- Outer case of a small stepper motor. It holds the stator stack and both end bells on one axis, with an air gap of only 0.075 mm at the rotor.
- Datum: the case's front end, z = 0.
- Stator stack: 53.43 mm across, 60 mm long, pressed in from the rear. Its front face must stop at z = 5.5.
- A winding insulator 52.4 mm across enters from the front, up to the stack.
- End bells: a pressed spigot at each end, 54.02 mm across and 2.2 mm long. Their shoulders stand 71 mm apart and must seat on the case.
- Three M2.5 tie screws run through the case from bell to bell and clamp them on its ends. They lie on a 50 mm circle, so they reach 52.5 mm across.
- Room outside: a 65 mm square.
- Carries 1.3 N m from stack to front bell, and about 25 W of heat.
- Indoors, dusty, air up to 40 °C.
- 20,000 a year.

The case has to centre three things on one axis and stop the stack at a set depth. A steel S235 tube, turned and then ground inside, does this with a parallel wall.

- Outside 56 mm and bore 53.4 mm leave a 1.3 mm wall. The stack's press is 0.03 mm, or 0.049 mm at the limits of tolerance, which stretches it to at most 0.049 / 53.4 x 210,000 = 193 MPa, below the 235 MPa yield.
- A step of 52.8 mm bore stops the stack at z = 5.5. It is 0.3 mm high and still passes the 52.4 mm insulator, and the tie screws with 0.15 mm to spare beside each. In a plain corner the grinding wheel leaves a radius of about 0.2 mm, which would stop the stack's square edge up to 0.2 mm short. So a relief groove 53.8 mm across runs from z = 5.5 to 7.5, turned before the bore is ground; the wall there is still 1.1 mm.
- Both ends are recessed to 54 mm, 2.5 mm deep. The 2.2 mm spigots cannot bottom, so the bells seat on the 71 mm long tube's ends.
- The rear recess runs into the bore by a ramp, which leads the stack in.

Bore and recesses are ground on one axis, because an offset between the two recesses takes from the air gap. Paint protects the outside only; the fits stay bare.

CAD program (CadQuery, mm):

```python
"""Shell. Steel tube round the stator, with a step for the stack, and recessed at both ends for the bells' spigots; z = 0 is its front end."""

import cadquery as cq

SHELL_D, SHELL_X, REAR_X = 56, 12, 83
SHELL_L = REAR_X - SHELL_X
SHELL_BORE, RECESS_D, RECESS_L, SHELL_RAMP, SHELL_EDGE = 53.4, 54, 2.5, 0.6, 0.15
STOP_BORE = 52.8  # the step against which the stack is pressed
RELIEF_D, RELIEF_L = 53.8, 2  # groove at the step, turned before the bore is ground, so that the stack seats
LEAD_IN = 0.3
STACK_X = 17.5

outside, bore, relief, stop, recess, edge = SHELL_D / 2, SHELL_BORE / 2, RELIEF_D / 2, STOP_BORE / 2, RECESS_D / 2, SHELL_EDGE
end = [(recess, RECESS_L), (recess, LEAD_IN), (recess + LEAD_IN, 0), (outside - edge, 0), (outside, edge)]
inside = [(bore, SHELL_L - RECESS_L - SHELL_RAMP), (bore, STACK_X - SHELL_X + RELIEF_L), (relief, STACK_X - SHELL_X + RELIEF_L),
          (relief, STACK_X - SHELL_X), (stop, STACK_X - SHELL_X), (stop, RECESS_L + SHELL_RAMP)]
shell = (
    cq.Workplane("XZ")
    .polyline(end + [(r, SHELL_L - z) for r, z in reversed(end)] + inside)
    .close()
    .revolve(360, (0, 0, 0), (0, 1, 0))
)

result = shell
```
